Nine air valves and a manifold, about 3 kg together, stand in a sheet-steel cabinet of 300 x 400 mm outside, and this part carries them so that they can be piped on the bench and lifted out as one. From the cabinet's middle, four M8 screws at (±85, ±160) go through its back into the machine, and tube ways 40 mm across lie at (0, 100) and (0, -140). Four door pillars at (±122, ±172) end in M6 studs 6 mm long. Each of these ten units has two M4 screws that reach 5 mm past its foot. The cabinet sees dust and some damp; 60 sets are built a year.

The cabinet's thin sheet can't hold threads, so the panel must. At 6 mm it gives the M6 studs their full length and the M4 screws 5 mm of thread, without a single nut behind it.

Aluminium 6061-T6 keeps it light enough to lift out with its valves: 270 x 370 x 6 mm is about 1.6 kg. It is laser-cut and anodised against damp. The outline stays 15 mm inside the cabinet's outside, clear of the bent corners.

Twenty M4 holes take the valves, in a pattern that leaves both 40 mm tube ways open. Four 9 mm holes pass the M8 screws, which clamp panel and cabinet to the machine together. All threads run right through, so they can be tapped from either side in one jig.

The part in build123d (millimetres):

```python
"""Valve panel."""

from build123d import *

CLEAR = {4: 4.5, 5: 5.5, 6: 6.6, 8: 9, 10: 11, 12: 13.5, 16: 17.5}
MAINS = 12  # polyamide tube 12 x 10, for the main air
TUBE_WAYS, TUBE_WAY_D = [(0, 240), (0, 480)], 40  # through the cabinet's back; y counts from CABINET_Y below the cabinet's middle
CABINET_W = 300
CABINET_H = 400
CABINET_Y = 380
PANEL_T = 6
CABINET_SCREWS = [(x, y) for x in (-85, 85) for y in (-160, 160)]
PILLARS = [(x, y) for x in (-122, 122) for y in (-172, 172)]
VALVES = {
    "Supply check": (72, 30, 30, 0, (MAINS, MAINS)),
    "Manifold": (122, 24, 20, 0, (6, 6, 6, 3, 3, 3)),
    "Signal manifold": (94, 16, 20, 0, (3, 3, 3, 3, 3, 3, 3)),
    "Pilot regulator": (64, 50, 50, 26, (3, 3)),
    "Shuttle valve": (80, 18, 20, 0, (3, 3, 3, 3)),
    "Flow amplifier": (124, 76, 60, 42, (MAINS, 3, MAINS, MAINS)),
    "Lowering valve": (96, 36, 30, 0, (MAINS, 3, 3)),
    "Sensing valve": (80, 38, 30, 14, (3, 3, 3, 3)),
    "Changeover valve": (80, 20, 30, 0, (3, 3, 3, 3, 3)),
    "Brake valve": (92, 26, 30, 0, (3, 6, 6, 6)),
    "Tilt valve": (110, 26, 30, 0, (3, 6, 6, 6, 3)),
    "Limit valve": (76, 34, 30, 10, (3, 3, 3, 3)),
    "Magnet valve": (104, 22, 30, 0, (3, 4, 6, 4, 3)),
    "Two-hand valve": (68, 30, 30, 0, (3, 3, 3)),
    "Pilot valve": (76, 20, 30, 0, (3, 3, 3, 3)),
    "Tilt regulator": (64, 28, 30, 12, (3, 3, 3)),
}
VALVE_END = 6  # from each end to a screw
CABINET_VALVES = {"Supply check": [(72, 62)], "Manifold": [(-68, 62)], "Pilot regulator": [(-75, 115), (75, 115)], "Shuttle valve": [(-70, 30)], "Flow amplifier": [(-68, -78)],
                  "Lowering valve": [(62, -62)], "Sensing valve": [(-70, -10)], "Changeover valve": [(30, -5)], "Brake valve": [(80, -110)]}
DOWN = (Align.CENTER, Align.CENTER, Align.MAX)
CUT = Mode.SUBTRACT
SIDES = (1, -1)


def drill(d, places, depth=None):
    """Plain holes in the piece that is being built, right through unless a depth is given."""
    with Locations(*places):
        if depth:
            Cylinder(d / 2, depth, align=DOWN, mode=CUT)
        else:
            Hole(d / 2)


def valve_screws(valves):
    """The screws of valves that are listed by name, with their places."""
    return [(x + s * (VALVES[name][0] / 2 - VALVE_END), y) for name, where in valves.items() for x, y in where for s in SIDES]


with BuildPart() as panel:
    with BuildSketch():
        RectangleRounded(CABINET_W - 30, CABINET_H - 30, 8)
    extrude(amount=PANEL_T)
    drill(CLEAR[8], CABINET_SCREWS)
    drill(TUBE_WAY_D, [(x, y - CABINET_Y) for x, y in TUBE_WAYS])
    drill(6, PILLARS)
    drill(4, valve_screws(CABINET_VALVES))

result = panel.part
```
